We need the middle body of a servo motor, 120 mm long between two end shields 92 mm across. Datum: front joint face and shaft axis, x right seen from the rear, y up.

- Each shield enters 6 mm with a 79 mm pilot, sealed by a 1.5 mm O-ring.
- Four M4 bolts run the full length at (±40.5, ±25). A 5 mm dowel stands 5 mm out of each shield at (25, -40.5).
- The steel stator, 78.1 mm across with 74 mm winding heads, comes in from the front and lies from 28 to 88 mm. It reacts 6 Nm and sheds 47 W. A 3 mm pin at 30 mm, left side, y 6.8, guides it.
- M6 screw heads, 10 mm across, pass along (±35.4, ±35.4).
- Rating plate, left side: two 2 mm pins, 4.5 mm deep, y 12.5, at 7.3 and 71.8 mm.

IP64, 5,000 a year.

The section is the same from end to end, so I extrude it in 6063-T6, which also carries the heat well. The corners are recessed to 30.2 mm from the axis, which leaves the screw heads about 0.2 mm. Eight channels come with the profile. Four pass the bolts, so nobody drills 120 mm deep, and a narrower one is opened to 5.1 mm at both ends for the dowels.

The stator seat is bored to 78 mm from 33 to 88 mm, for 0.1 mm of interference. At 200 °C the bore opens by 23 x 10⁻⁶ x 180 x 78 = 0.32 mm, and the stator slides in. The seat begins behind the pin, so the stator is guided before it is gripped. A 77 mm shoulder stops the stack and passes the winding heads.

O-ring grooves lie in both mouths. The plate's pin holes, 5.5 mm deep, stay blind; the pressed guide pin closes its through hole.

The part in build123d (millimetres):

```python
"""Housing. z = 0 is the front joint face, and z points to the rear; stations (_AT) count from the motor's flange face, 26 mm ahead of it."""

from math import radians, tan
from build123d import *

SQUARE = 92
RECESS = 30.2  # from the axis to the walls of the four corner recesses, which pass the heads of M6 mounting screws
EDGE_R, RECESS_R = 4, 4.5
FRONT_L = 26
HOUSING_L = 120
HOUSING_AT = FRONT_L
PIN_PRESS = 0.03
PILOT_D = 79
PILOT_L = 6
BODY_GROOVE_D = 81.3
BODY_GROOVE_W = 2.2
TIE_X = 40.5
TIE_Y = 25
CHANNEL_D, DOWEL_CHANNEL_D, DOWEL_D, DOWEL_L, DOWEL_PLAY = 5, 4, 5, 10, 0.1  # a dowel in a spare channel clocks each shield
PLATE_AT = 65.5
PLATE_Y = 12.5
PIN_PITCH = 64.5
PIN_D = 2
PIN_HOLE_L = 5.5
STATOR_D = 78
STACK_L = 60
STACK_AT = 54
KEY_D = 3
KEY_Y = 6.8
KEY_AT = STACK_AT + 2
GRIP_AT = STACK_AT + 5  # where the seat begins
EXTRUDED_BORE = 77


def corners(x, y):
    return [(x, y), (-x, y), (-x, -y), (x, -y)]


def lean(length, angle):
    return length * tan(radians(angle))


TIE_HOLES = corners(TIE_X, TIE_Y)
DOWEL = (TIE_Y, -TIE_X)
ON_FLOOR = (Align.CENTER, Align.CENTER, Align.MIN)
HANGING = (Align.CENTER, Align.CENTER, Align.MAX)


def half_section(outline, radius=0, rounded=()):
    """Half the section of a round piece; the corners whose numbers are in rounded get the radius."""
    with BuildSketch(Plane.XZ) as section:
        Polygon(*[(d / 2, z) for d, z in outline], align=None)
        for k in rounded:
            fillet(section.vertices().sort_by_distance((outline[k][0] / 2, outline[k][1], 0))[0], radius)
    return section.sketch


def facing(z, way):
    """A sketch plane across the axis that faces the rear, or the front if way is -1."""
    return Plane((0, 0, z), x_dir=(1, 0, 0), z_dir=(0, 0, way))


def body_outline(z=0, way=1, inset=0):
    """The square with four recessed corners that runs the length of the motor."""
    with BuildSketch(facing(z, way)) as outline:
        Rectangle(SQUARE - 2 * inset, 2 * (RECESS - inset))
        Rectangle(2 * (RECESS - inset), SQUARE - 2 * inset)
        fillet([v for v in outline.vertices() if max(abs(v.X), abs(v.Y)) > RECESS + 1], EDGE_R - inset)
        fillet([v for v in outline.vertices() if abs(abs(v.X) - abs(v.Y)) < 0.01], RECESS_R + inset)
    return outline.sketch


def mouth_outline(face, way, end):
    """The bore that takes a pilot lip and clears a winding head, from the face to end; way is the direction into the piece."""
    return [(PILOT_D + 1, face), (PILOT_D, face + way * 0.8), (PILOT_D, end)]


GRIP_Z, SHOULDER_Z = GRIP_AT - HOUSING_AT, STACK_AT + STACK_L - HOUSING_AT
HOUSING_FRONT_BORE = [*mouth_outline(0, 1, GRIP_Z - 1.5), (STATOR_D, GRIP_Z), (STATOR_D, SHOULDER_Z), (EXTRUDED_BORE, SHOULDER_Z)]
HOUSING_REAR_BORE = [*mouth_outline(HOUSING_L, -1, SHOULDER_Z + 4), (EXTRUDED_BORE, SHOULDER_Z + 4)]
CHANNELS = {place: DOWEL_CHANNEL_D if place == DOWEL else CHANNEL_D for place in TIE_HOLES + corners(TIE_Y, TIE_X)}
BODY_GROOVES, DOWEL_HOLE_L = (PILOT_L / 2, HOUSING_L - PILOT_L / 2), DOWEL_L / 2 + 1
PIN_STATIONS = (PLATE_AT - PIN_PITCH / 2, PLATE_AT + PIN_PITCH / 2)


def plain_ring(bore, outside, length):
    with BuildPart() as ring:
        with BuildSketch():
            Circle(outside / 2)
            Circle(bore / 2, mode=Mode.SUBTRACT)
        extrude(amount=length)
    return ring.part


with BuildPart() as housing:
    extrude(body_outline(), HOUSING_L)
    revolve(half_section([(0, 0), *HOUSING_FRONT_BORE, *HOUSING_REAR_BORE[::-1], (0, HOUSING_L)]), Axis.Z, mode=Mode.SUBTRACT)
    for place, d in CHANNELS.items():
        with Locations(place):
            Cylinder(d / 2, HOUSING_L, align=ON_FLOOR, mode=Mode.SUBTRACT)
    with Locations(*[(0, 0, z - BODY_GROOVE_W / 2) for z in BODY_GROOVES]):
        add(plain_ring(PILOT_D - 1, BODY_GROOVE_D, BODY_GROOVE_W), mode=Mode.SUBTRACT)
    with Locations(Location((*DOWEL, 0), (180, 0, 0)), Location((*DOWEL, HOUSING_L))):
        Cylinder((DOWEL_D + DOWEL_PLAY) / 2, DOWEL_HOLE_L, align=HANGING, mode=Mode.SUBTRACT)
    with Locations((*DOWEL, DOWEL_HOLE_L), Location((*DOWEL, HOUSING_L - DOWEL_HOLE_L), (180, 0, 0))):
        Cone((DOWEL_D + DOWEL_PLAY) / 2, 0, lean((DOWEL_D + DOWEL_PLAY) / 2, 31), align=ON_FLOOR, mode=Mode.SUBTRACT)
    with Locations(Location((-SQUARE / 2, KEY_Y, KEY_AT - HOUSING_AT), (0, 90, 0))):
        Cylinder((KEY_D - PIN_PRESS) / 2, SQUARE / 4, align=ON_FLOOR, mode=Mode.SUBTRACT)
    with Locations(*[Location((-SQUARE / 2, PLATE_Y, z - HOUSING_AT), (0, 90, 0)) for z in PIN_STATIONS]):
        Cylinder(PIN_D / 2, PIN_HOLE_L, align=ON_FLOOR, mode=Mode.SUBTRACT)

result = housing.part
```
